- Supports the front of a patrol robot's plastic lower shell, about 4 kg, on two upright posts.
- The posts are 30 mm wide, 90 mm each side of the middle. Each takes an M6 screw in its front face; those screws are the height datum.
- The underside of the shell's flange crosses the plane of the posts' faces 26 mm higher, and falls forward at 12.5 degrees.
- Four M6 screws come down through the flange, 25 mm forward along the slope, at 207 and 230 mm each side of the middle. Their nuts can't be reached once the shell is on.
- Behind the posts' faces a lid lifts out, so nothing may stand there.
- The shell's walls are about 268 mm from the middle.
- Inside, mostly dry. 60 a year.

One bend solves the slope. The bar is an angle of 2.66 mm aluminium sheet, closed to 77.5 degrees, so its upright leg lies flat on the posts and its flange lies flat under the shell. A right angle would touch the shell along one edge only and pull it out of shape.

Both legs are 42 mm. The flange points forward, away from the lid. The bar is 486 mm long, which carries it 13 mm past the outermost screws and still leaves room to the shell's walls.

At the posts there are two 6.6 mm holes, 26 mm below the bend. For the shell there are four 8.7 mm holes, which take M6 clinch nuts pressed in from below before the bar is fitted; the shell is then screwed down from above. Laser cutting and one press-brake stroke need no tool of their own at 60 a year.

The model, in build123d:

```python
"""Front waist bar.

The origin is midway along the bend, where the legs' outer faces would meet: in the plane of the posts' faces,
26 mm above their screws. x points forward, z up."""

import math
from build123d import *

SIDES = {"left": -1, "right": 1}
HIGH = (Align.CENTER, Align.CENTER, Align.MAX)
SPLIT_SLOPE = 12.5
SHEET = 2.66
CAGE_Y = 90
WAIST_BAR_L = 486
WAIST_BAR_LEG = 42
WAIST_BOLT_OUT, WAIST_BOLT_Y, WAIST_SLOT_DOWN = 25, (-230, -207, 207, 230), 26
CLEAR = {3: 3.4, 4: 4.5, 5: 5.5, 6: 6.6, 8: 9, 10: 10.5}
CLINCH = {4: (5.4, 7.9, 2), 5: (6.4, 8.7, 2), 6: (8.7, 11, 4)}  # hole, body, height


def polar(radius, degrees):
    return radius * math.cos(math.radians(degrees)), radius * math.sin(math.radians(degrees))


def frame_at(origin, z_dir=(0, 0, 1), x_dir=None):
    """A place with its z along z_dir."""
    z = Vector(z_dir).normalized()
    return Plane(origin, x_dir=x_dir or ((0, 0, 1) if abs(z.Z) < 0.5 else (1, 0, 0) if abs(z.X) < 1e-6 else (z.Z, 0, -z.X)), z_dir=z).location


def bent_section(points, thickness, plane=Plane.XZ, radius=None):
    """The section of bent sheet whose right-hand face runs through the points; inside radii are one thickness, or as given."""
    at = [Vector(*p) for p in points]
    lefts = [Vector(a.Y - b.Y, b.X - a.X).normalized() for a, b in zip(at, at[1:])]
    pairs = list(zip([lefts[0], *lefts], [*lefts, lefts[-1]]))
    other = [p + (a + b) * (thickness / (1 + a.dot(b))) for p, (a, b) in zip(at, pairs)]
    with BuildSketch() as sketch:
        Polygon(*((p.X, p.Y) for p in at + other[::-1]), align=None)
        for k in range(1, len(at) - 1):
            inside, outside = (other[k], at[k]) if pairs[k][0].cross(pairs[k][1]).Z > 0 else (at[k], other[k])
            fillet(sketch.vertices().sort_by_distance(inside)[0], radius or thickness)
            fillet(sketch.vertices().sort_by_distance(outside)[0], (radius or thickness) + thickness)
    return plane * sketch.sketch


def holes(diameter, places, z, depth):
    """Holes that go down from height z at (x, y), or down from a Location."""
    with Locations(*(p * Pos(0, 0, z) if isinstance(p, Location) else (*p, z) for p in places)):
        Cylinder(diameter / 2, depth, align=HIGH, mode=Mode.SUBTRACT)


def waist_bolt(end, y):
    return Rot(0, -end * SPLIT_SLOPE, 0) * Pos(WAIST_BOLT_OUT, y, 0)


def waist_slot_screw(y):
    return frame_at((SHEET, y, -WAIST_SLOT_DOWN), (1, 0, 0))


def waist_section(end):
    return [polar(WAIST_BAR_LEG, end * SPLIT_SLOPE), (0, 0), (0, -WAIST_BAR_LEG)]


end = -1

with BuildPart() as part:
    extrude(bent_section(waist_section(end), SHEET), amount=WAIST_BAR_L / 2, both=True)
    holes(CLINCH[6][0], [waist_bolt(end, y) for y in WAIST_BOLT_Y], 0, SHEET)
    holes(CLEAR[6], [waist_slot_screw(side * CAGE_Y) for side in SIDES.values()], 0, SHEET)

result = part.part
```
